A spraying multicopter lands on four bent tube legs, often on gravel or concrete. Each leg's lowest bend needs a soft foot, made as two pieces of this part. Datum: the bend's centre, in the plane of the bend.

- The leg is an aluminium tube, 25 mm outside, bent through 119° at a centreline radius of 62 mm.
- After the bend it runs level into a 25 mm skid tube at the same height. The skid must stay at least 5 mm off flat ground.
- The skid's clamp begins 31 mm past the end of the bend.
- Two feet may carry the whole 73 kg aircraft: 360 N each.
- It meets sun, farm chemicals and daily washing.
- The leg is already bent when the foot goes on.
- 4,800 pieces a year.

Rubber must wrap a bend that already exists. A closed sleeve would have to be forced along the leg, and its curved bore would need an awkward core. Split in the plane of the bend, the foot becomes two open shells that come straight out of a two-part press mould. The shell is symmetrical about the middle of the bend, so the same piece turned over fits the other side. One mould serves all eight.

I use EPDM, which stands sunlight, water and most farm chemicals. The outside is 40 mm across and the bore 25.1 mm, so the wall is 7.45 mm with 0.05 mm all round for adhesive. Unloaded, the skid then stands 7.5 mm off the ground.

The foot covers the full 119°, about 129 mm along the centreline, and both ends run 20 mm further, straight along the tube. It stops 11 mm short of the skid's clamp, and there is still rubber under the leg when the aircraft lands tipped.

The straight ends are there because the bend is lowest at its level end. A foot that stopped with the bend would end just where it stands: flat ground would meet only its last 20 mm of rubber, a patch of about 310 mm². There 360 N would press with 1.2 MPa on average. At 7 MPa, a fair stiffness for such a layer of 60 Shore A, the 7.45 mm wall would give 1.2 mm on average and about 2.5 mm at the end. That would leave the skid barely 5 mm off the ground, with nothing in hand for a hard landing. With the straight 20 mm the rubber gives about 1.4 mm, and the skid keeps about 6 mm. Only the level end needs it, but both ends are alike, so that one mould still serves all eight.

The part in build123d (millimetres):

```python
"""Foot half."""

from build123d import *

BOND_GAP = 0.1
HUB_Z = 546
DECK_T = 2.5
DECK_LOW = HUB_Z - DECK_T
LEG_D = 25
LEG_R = 62
FOOT_D = 40
FOOT_STRAIGHT = 20  # past each end of the bend: the leg stands on the level one
LEG_TOP, KNEE_Z, SKID_CORNER, SKID_END = (186, 158), 440, (434, 292), 283


def leg_path(hand=1):
    x, y, z = *SKID_CORNER, FOOT_D / 2
    return [Vector(p[0], hand * p[1], p[2]) for p in ((*LEG_TOP, DECK_LOW), (*LEG_TOP, KNEE_Z), (x, y, z), (SKID_END, y, z))]


FOOT_ANGLE = (leg_path()[2] - leg_path()[1]).get_angle(leg_path()[3] - leg_path()[2])


def foot_sweep(d):
    """Half a round of that diameter, along the leg's lower bend and straight on at both ends."""
    with BuildPart() as half:
        with BuildSketch(Plane.XZ.rotated((0, 0, -FOOT_ANGLE / 2))) as section:
            with Locations((LEG_R, 0)):
                Circle(d / 2)
            split(bisect_by=Plane.XZ, keep=Keep.BOTTOM)
        extrude(amount=FOOT_STRAIGHT)  # away from the bend
        mirror(about=Plane.XZ)
        revolve(section.sketch, Axis.Z, FOOT_ANGLE)
    return half.part


with BuildPart() as foot:
    add(foot_sweep(FOOT_D))
    add(foot_sweep(LEG_D + BOND_GAP), mode=Mode.SUBTRACT)

result = foot.part
```
